- The wrist of a palletizing robot swings on this shaft at the forearm's tip.
- Datum: the forearm's middle plane; plus is the side it goes in from.
- Forearm: two 32006 taper bearings, bore 30, backs of the inner rings at ±38, with a spacer between them. A lip seal for Ø40 runs from 38.5 to 45.5.
- Near cheek of the wrist: Ø55 H7 from 52 to 81; outside it a Ø86 face with four M5 on Ø70.
- Far side: a sleeve with a Ø30 bore backs the other bearing. Its bore ends at −59, and an M12 screw comes through it.
- The near cheek loads the shaft with up to 8 kN.
- It goes in last and blind, through bearings already in place.
- 300 a year.

One piece does three jobs here: journal, anchor in the near cheek, and cap. Its diameters step up toward the near side, so it slides in from there: Ø29.98 for the bearings and the sleeve, Ø40 under the seal, Ø54.96 in the cheek and an Ø86 × 6 flange with four countersunk M5 screws.

The shoulder at 38 backs the near bearing. An M12 thread in the far end lets the screw draw the sleeve toward it, which clamps both inner rings on their spacer. The journal ends at −58, 1 mm short of the sleeve's floor, so the bearings get all of that pull.

At the shoulder, where the section steps down, bending makes 8,000 × 28.5 / 2,651 = 86 MPa before the notch effect, which 42CrMo4 bears well. The shaft is turned, then journal and seal land are ground. A 30° lead-in, 2.5 mm long, finds the bearings blind.

CAD program (CadQuery, mm):

```python
"""Wrist shaft."""

import math
import cadquery as cq

LEAD_IN = 0.5
RAMP, RAMP_ANGLE = 2.5, 30  # the long lead-in, where an O-ring enters a seat or a shaft goes in blind
RAMP_RISE = RAMP * math.tan(math.radians(RAMP_ANGLE))
SLIP = 0.04
PITCH = {3: 0.5, 4: 0.7, 5: 0.8, 6: 1, 8: 1.25, 10: 1.5, 12: 1.75, 16: 2}
TAP_DRILL = {3: 2.5, 4: 3.3, 5: 4.2, 6: 5, 8: 6.8, 10: 8.5, 12: 10.2, 16: 14}
CLEAR = {3: 3.4, 4: 4.5, 5: 5.5, 6: 6.6, 8: 9, 10: 11, 12: 13.5, 16: 17.5}
DRILL_POINT = 140
SUNK_HEAD = 11.2  # ISO 10642 M5


def spun(outline):
    """A solid of revolution about Z from (radius, z) corners."""
    return cq.Workplane("XZ").polyline(outline).close().revolve(360, (0, 0, 0), (0, 1, 0))


SEAL_40 = (40, 62, 7)
PIVOT_BOSS = 86
BEARING = (30, 55, 17)
WRIST_CUP = 21  # backs of the cups from the middle plane
WRIST_CONE = WRIST_CUP + BEARING[2]
CAP_THICK = 6

CHEEK_INNER = 52
CHEEK_FACE = 81
JOURNAL = BEARING[0] - 0.02

START = -58
END = CHEEK_FACE + CAP_THICK
journal_r = JOURNAL / 2
seal_r = SEAL_40[0] / 2
cup_r = (BEARING[1] - SLIP) / 2
boss_r = PIVOT_BOSS / 2

# every outer corner has a lead-in
shaft = spun([
    (0, START),
    (journal_r - RAMP_RISE, START),
    (journal_r, START + RAMP),
    (journal_r, WRIST_CONE),
    (seal_r - LEAD_IN, WRIST_CONE),
    (seal_r, WRIST_CONE + LEAD_IN),
    (seal_r, CHEEK_INNER),
    (cup_r - LEAD_IN, CHEEK_INNER),
    (cup_r, CHEEK_INNER + LEAD_IN),
    (cup_r, CHEEK_FACE),
    (boss_r - LEAD_IN, CHEEK_FACE),
    (boss_r, CHEEK_FACE + LEAD_IN),
    (boss_r, END - LEAD_IN),
    (boss_r - LEAD_IN, END),
    (0, END),
])

# countersunk cap screws
shaft = (
    shaft.copyWorkplane(cq.Workplane("XY", origin=(0, 0, END)))
    .polarArray(70 / 2, 0, 360, 4)
    .cskHole(CLEAR[5], SUNK_HEAD, 90)
)

# end screw: M12, 24 deep, with its tapping drill going on
thread_end = START + 24
drill_end = thread_end + 3 * PITCH[12]
core_r = TAP_DRILL[12] / 2
pin_tap = spun([
    (0, START - LEAD_IN),
    (12 / 2, START - LEAD_IN),
    (12 / 2, thread_end),
    (core_r, thread_end),
    (core_r, drill_end),
    (0, drill_end + core_r / math.tan(math.radians(DRILL_POINT / 2))),
])

result = shaft.cut(pin_tap)
```
